Two of a toy quadcopter's four rotors turn clockwise seen from above, and need this propeller, 400,000 a year. It goes on a plain 1 mm motor shaft that stands 5.1 mm above the motor's face; the pod round the motor rises 0.95 mm above that face, and the propeller turns in a duct 58 mm wide. It must lift about 21 gf at 27,000 rpm and 34 gf at 35,000 rpm, with no more than 1.7 mN m of torque, and it will touch walls and fingers.

At full power the shaft must pass 1.7 mN m at a radius of 0.5 mm, which is 3.4 N of friction. A press fit can do that without a screw or flat: the bore is 0.95 mm, held to +0.02/-0.04 mm.

The bore is blind and 3.6 mm deep. The shaft bottoms in it, so the hub always stops 0.55 mm above the pod, however hard it is pushed.

Two blades reach 55 mm across, which leaves some 1.5 mm to the duct. Their pitch is 24 mm a turn, so they flatten to 8 degrees at the tip. Within some 7 mm of the axis that pitch would make them steeper than 28 degrees, up to 55 at the hub, and there they keep to 28. They are widest, 8.3 mm, at a radius of 15 mm.

Injection-moulded PP bends when a blade touches something. The blades are 0.9 mm thick in the middle and 0.5 mm at blunt edges, which fill in the mould and are kinder to fingers.

CAD program (build123d, mm):

```python
"""Clockwise propeller. 55 mm, two blades; hand 1 lifts when it turns anticlockwise. z runs up from the hub's underside, 1.5 mm above the motor's face."""

import math
from build123d import *

DRAFT = 1
CORE_DRAFT = 0.5  # where a Pin is given no other; the shaft's bore is straight
MOTOR_TOP = 24
SHAFT_D = 1
SHAFT_L = 5.1
HUB_D, HUB_LOW, HUB_H, BLADE_Z, BLADE_T = 5.4, 25.5, 5.8, 2.6, 0.9
BORE_L = MOTOR_TOP + SHAFT_L - HUB_LOW
BORE_D = SHAFT_D - 0.05
BLADE_PITCH, ROOT_ANGLE, CAMBER = 24, 28, 0.03  # mm a turn, degrees, share of the width
BLADE_PLAN = [(1.8, 3.2), (6, 5.8), (10.5, 7.6), (15, 8.3), (19.5, 7.9), (24, 6.7), (27.3, 5.2)]  # radius, width
BLADE_ROWS = [(radius, width, min(ROOT_ANGLE, math.degrees(math.atan(BLADE_PITCH / (2 * math.pi * radius))))) for radius, width in BLADE_PLAN]


class Pin(BasePartObject):
    """A round boss or hole along z: diameter d at z0, narrowing toward z1."""

    def __init__(self, d, z0, z1, draft=CORE_DRAFT, mode=Mode.ADD):
        plane, length = Plane((0, 0, z0), x_dir=(1, 0, 0), z_dir=(0, 0, z1 - z0)), abs(z1 - z0)
        tip = d / 2 - length * math.tan(math.radians(draft))
        super().__init__(Solid.make_cone(d / 2, tip, length, plane) if draft else Solid.make_cylinder(d / 2, length, plane), mode=mode)


def blade_line(row, hand, across, lift=0.0):
    """A point of a blade's section: across runs from -1 at one edge to 1 at the other, lift from its cambered middle."""
    radius, width, pitch = row
    y = across * width / 2
    return Vector(radius, y, BLADE_Z + hand * y * math.tan(math.radians(pitch)) + CAMBER * width * (0.5 - across**2) + lift)


hand = -1

sections = []
for row in BLADE_ROWS:
    middle = BLADE_T / 2 / math.cos(math.radians(row[2]))
    top, under = ([blade_line(row, hand, a, way * (0.25 if a else middle)) for a in (-1, 0, 1)] for way in (1, -1))
    sections.append(Face(Wire([Edge.make_three_point_arc(*top), Edge.make_line(top[2], under[2]), Edge.make_three_point_arc(*under[::-1]), Edge.make_line(under[0], top[0])])))
with BuildPart() as propeller:
    Pin(HUB_D, 0, HUB_H, DRAFT)
    fillet(propeller.edges().group_by(Axis.Z)[-1], 1.2)
    with PolarLocations(0, 2):
        add(Solid.make_loft([section.outer_wire() for section in sections]))
    Pin(BORE_D, 0, BORE_L, 0, Mode.SUBTRACT)  # the 1 mm shaft bottoms, and so keeps the hub off the pod
    Pin(SHAFT_D, HUB_H, HUB_H - 1, 3, Mode.SUBTRACT)
    Pin(SHAFT_D + 0.5, 0, 0.4, 40, Mode.SUBTRACT)

result = propeller.part
```
